In a folding chair a roller on the seat rests in a step of a guide on the rear leg. A small sprung lever must keep it there until the user wants to fold. Datum: the lever's post; bearings count from straight down the leg, positive toward the front.

- Post 6 mm, with 5.9 mm between its shoulder and a washer.
- Roller 13 mm, centre 23.8 mm away at 55°. It may push back with 150 N, and can leave only that way, straight to the rear (-90°); then it runs down the guide, in line with the post.
- Shut, the lever rests on a wall of the guide, 2 mm down the leg from the post and 19 mm in front of it.
- Spring: 0.9 mm wire leg, 7.5 mm from the post at 62°.
- A thumb opens it. The seat rail's top lies 6.5 mm below the post; a thumb needs 20 mm above that.
- It swings 36° and must stay open by itself, on a fixed tooth whose tip is 21.5 mm from the post at 177°. The leaving roller must knock it shut.
- Outdoors; 40,000 a year, the same left and right.

The roller can leave only to the rear, so its 150 N lands on the lower edge of the holding part. If that part points from the post straight at the roller, the push passes 6.5 mm below the post and turns the lever only further shut, onto its stop. So the nose is a 6 mm wide strut that ends 1.2 mm short of the roller, hollowed to its curve so that the roller can't cam it aside. The edge meets the roller 20.5° off its way out, so it takes 150 / cos 20.5° = 160 N. In the 6 × 5.5 mm strut, pressure (5 MPa) and bending (160 × 4.5 / 33 = 22 MPa) make 27 MPa. The stop takes 160 × 6.5 / 19 = 55 N, which bends the 4.5 mm wide lever with 55 × 11 / 18.6 = 33 MPa. Damp PA6-GF30 breaks at about 100 MPa, so both hold.

I mould it in PA6-GF30, 5.5 mm thick and parted at mid-thickness, so one piece serves both sides. A cranked lever leads up the leg to a 20 × 12 mm thumb pad, clear of the seat rail.

To stay open, a tongue 18 mm long and 1.8 thick carries a barb that clicks over the tooth. It springs about 1.2 mm: 3 × 1.8 × 1.2 / (2 × 18²) is 1% strain, which this plastic bears for occasional use. A slim tail lies in the roller's way while the catch is open, so the leaving roller strikes it and frees the barb. A 1.3 mm hole takes the spring's leg.

CAD program (FreeCAD, mm):

```python
"""Catch. The nose is a strut from the post to the roller; its hollow end can't be cammed aside."""

import FreeCAD as App
import Part
from FreeCAD import Vector
from math import atan2, degrees, radians, tan

HINGE_HEIGHT = 595
REAR_SLOPE = 63
SEAT_START = (-127, 403.5)
DRAFT = 1
GUIDE_Y = -26
ROLLER_D = 13
GUIDE_PIN_AT = 21
GUIDE_PIN_Y = -2
CATCH = Vector(206.8, GUIDE_Y, 0)
LEVER = [(-2.5, 0), (2, 0), (2, 22, 10), (-2, 32.5, 3), (-40, 29.5), (-40, 26), (-4.5, 28, 1), (-2.5, 21, 8)]  # from the post, round its elbow, to the pad
PAD, PAD_W = (-56, -36, 25.8, 29.8, 1.5), 12  # for the thumb, up the leg and clear above the seat rail
TAIL = [(0, -6), (20, -10.2, 1), (0, -1.8)]  # lies in the guide's rear wall while the catch is shut
CLICK_R, CLICK_AT, CLICK_L, CLICK_T, CLICK_BARB = 20, 145, 18, 1.8, 2  # the tongue: its barb's point from the post, length, thickness, barb
CLICK_FLANK = 50
CLICK_TIP_R = 0.4
CATCH_R = 6.5
CATCH_T = 5.5
NOSE_W = 6
NOSE_PLAY = 1.2
POST_D = 6
COIL_R = 4.6
SPRING_RUN = 4
SPRING_BEND = 1.9
SPRING_HOLE = 1.3
SPRING_TURN = 10
PLAY = 0.2

ORIGIN, UP = Vector(0, 0, 0), Vector(0, 0, 1)


def turn(angle):
    return App.Rotation(UP, angle)


def upright(x, z, angle):
    """A side-view frame in the chair's middle plane."""
    return App.Placement(Vector(x, 0, z), App.Rotation(Vector(1, 0, 0), 90) * turn(angle))


def seen_from(frame, point):
    return frame.inverse().multVec(point)


REAR = upright(0, HINGE_HEIGHT, 180 + REAR_SLOPE)
SEAT = upright(*SEAT_START, 0)


def bearing(v):
    return degrees(atan2(v.y, v.x))


GUIDE_PIN = SEAT.multVec(Vector(GUIDE_PIN_AT, GUIDE_PIN_Y, 0))
LATCHED = seen_from(REAR, GUIDE_PIN)
CLICK_ROOT = turn(CLICK_AT).multVec(Vector(CLICK_R + CLICK_BARB + CLICK_T / 2, -CLICK_L, 0))


def soften(plate, point, r, count=1):
    """Round the plate's corners nearest to a point."""
    corners = [e for e in plate.Edges if e.BoundBox.ZLength > 0.5]
    corners.sort(key=lambda e: (e.CenterOfMass - point).Length)
    return plate.makeFillet(r, corners[:count])


def rounded(*corners):
    """A plate with its top at Z = 0; a corner's third number is its radius."""
    points = [Vector(c[0], c[1], 0) for c in corners]
    shape = Part.Face(Part.makePolygon(points + points[:1])).extrude(Vector(0, 0, -1))
    for x, y, r in (c for c in corners if len(c) == 3):
        shape = soften(shape, Vector(x, y, 0), r)
    return shape


def oblong(x0, x1, y0, y1, r):
    return rounded((x0, y0, r), (x1, y0, r), (x1, y1, r), (x0, y1, r))


def border(plate):
    """The lines and arcs round a plate's top, counterclockwise, each as start, middle and end."""
    wire = max(plate.Faces, key=lambda f: f.CenterOfMass.z).OuterWire
    starts = [v.Point for v in wire.OrderedVertexes]
    ends = starts[1:] + starts[:1]
    sides = [(a, e.discretize(3)[1], b) for e, a, b in zip(wire.OrderedEdges, starts, ends)]
    if sum(a.cross(m).z + m.cross(b).z for a, m, b in sides) < 0:
        sides = [(b, m, a) for a, m, b in reversed(sides)]
    return sides


def is_straight(a, m, b):
    return abs((m - a).cross(b - m).z) < 1e-4


def inward(a, m, b):
    """The normals to the left of a line or arc, at its three points."""
    if is_straight(a, m, b):
        return [UP.cross(b - a).normalize()] * 3
    centre = Part.Circle(a, m, b).Center
    side = 1 if (m - a).cross(b - m).z > 0 else -1
    return [((centre - p) * side).normalize() for p in (a, m, b)]


def is_hollow(n, m):
    """Whether two successive walls, by their normals, meet in an inside corner."""
    return n.cross(m).z < -1e-3


def slab(outline, width):
    """The outline of a plate's top, drafted both ways from Z = 0."""
    inset = width / 2 * tan(radians(DRAFT))
    walls, rim = [], []

    def lifted(p, n, m):
        """The point on the slab's face above p, where walls with normals n and m meet."""
        return p + (n + m) * (inset / (1 + n.dot(m))) + UP * (width / 2)

    def add_cone(foot, start, middle, end):
        arc = Part.Arc(start, middle, end).toShape()
        axis = (middle - start).cross(end - middle)
        angle = degrees(arc.LastParameter - arc.FirstParameter)
        walls.append(Part.LineSegment(foot, start).toShape().revolve(arc.Curve.Center, axis, angle))
        rim.append(arc)

    sides = border(outline)
    normals = [inward(*side) for side in sides]
    for i, (a, m, b) in enumerate(sides):
        before, after = normals[i - 1][2], normals[(i + 1) % len(sides)][0]
        na, nm, nb = normals[i]
        start = lifted(a, na, na if is_hollow(before, na) else before)
        end = lifted(b, nb, nb if is_hollow(nb, after) else after)
        if is_straight(a, m, b):
            walls.append(Part.Face(Part.makePolygon([a, b, end, start, a])))
            rim.append(Part.LineSegment(start, end).toShape())
        else:
            add_cone(a, start, lifted(m, nm, nm), end)
        if is_hollow(nb, after):
            # the draft opens a sharp inside corner into a cone
            between = (nb + after).normalize()
            add_cone(b, end, lifted(b, between, between), lifted(b, after, after))

    half = Part.makeCompound(walls + [Part.Face(Part.Wire(rim))])
    skin = Part.makeCompound(half.Faces + half.mirror(ORIGIN, UP).Faces)
    skin.sewShape()
    return Part.makeSolid(skin.Shells[0])


def vee(point, base):
    """A barb or tooth on the X axis, as three corners."""
    half = abs(point - base) / tan(radians(CLICK_FLANK))
    return (base, half), (point, 0, CLICK_TIP_R), (base, -half)


aim, seat = LATCHED - CATCH, ROLLER_D / 2 + 0.5
inner, outer, barb = CLICK_R + CLICK_BARB, CLICK_R + CLICK_BARB + CLICK_T, vee(CLICK_R, CLICK_R + CLICK_BARB)

nose = Part.makeBox(aim.Length - seat / 2, NOSE_W, 1, Vector(0, -NOSE_W / 2, -1))
nose = nose.cut(
    Part.makeCylinder(seat, 1, Vector(aim.Length - ROLLER_D / 2 - NOSE_PLAY + seat, 0, -1))
)
nose = soften(nose, Vector(aim.Length, 0, 0), 0.5, count=2)
nose = nose.rotated(ORIGIN, UP, bearing(aim))

tongue = rounded(
    *barb, (inner, -CLICK_L - 2), (outer, -CLICK_L - 2), (outer, barb[0][1], 1)
).rotated(ORIGIN, UP, CLICK_AT)

disc = Part.makeCylinder(CATCH_R, 1, Vector(0, 0, -1))
outline = nose.fuse(rounded(*LEVER)).fuse(disc).removeSplitter()
outline = soften(outline, Vector(LEVER[1][0], 1.2 * CATCH_R, 0), 1)
outline = soften(outline.fuse(tongue).removeSplitter(), CLICK_ROOT, 0.8, count=2)

spring = turn(SPRING_TURN).multVec(Vector(COIL_R, SPRING_RUN + SPRING_BEND, 0))
post_hole = Part.makeCylinder((POST_D + PLAY) / 2, PAD_W, Vector(0, 0, -PAD_W / 2))
spring_hole = Part.makeCylinder(SPRING_HOLE / 2, PAD_W, Vector(spring.x, spring.y, -PAD_W / 2))

result = (
    slab(outline, CATCH_T)
    .fuse(slab(rounded(*TAIL), CATCH_T))
    .fuse(slab(oblong(*PAD), PAD_W))
    .cut(post_hole)
    .cut(spring_hole)
    .removeSplitter()
)
Part.show(result)
```
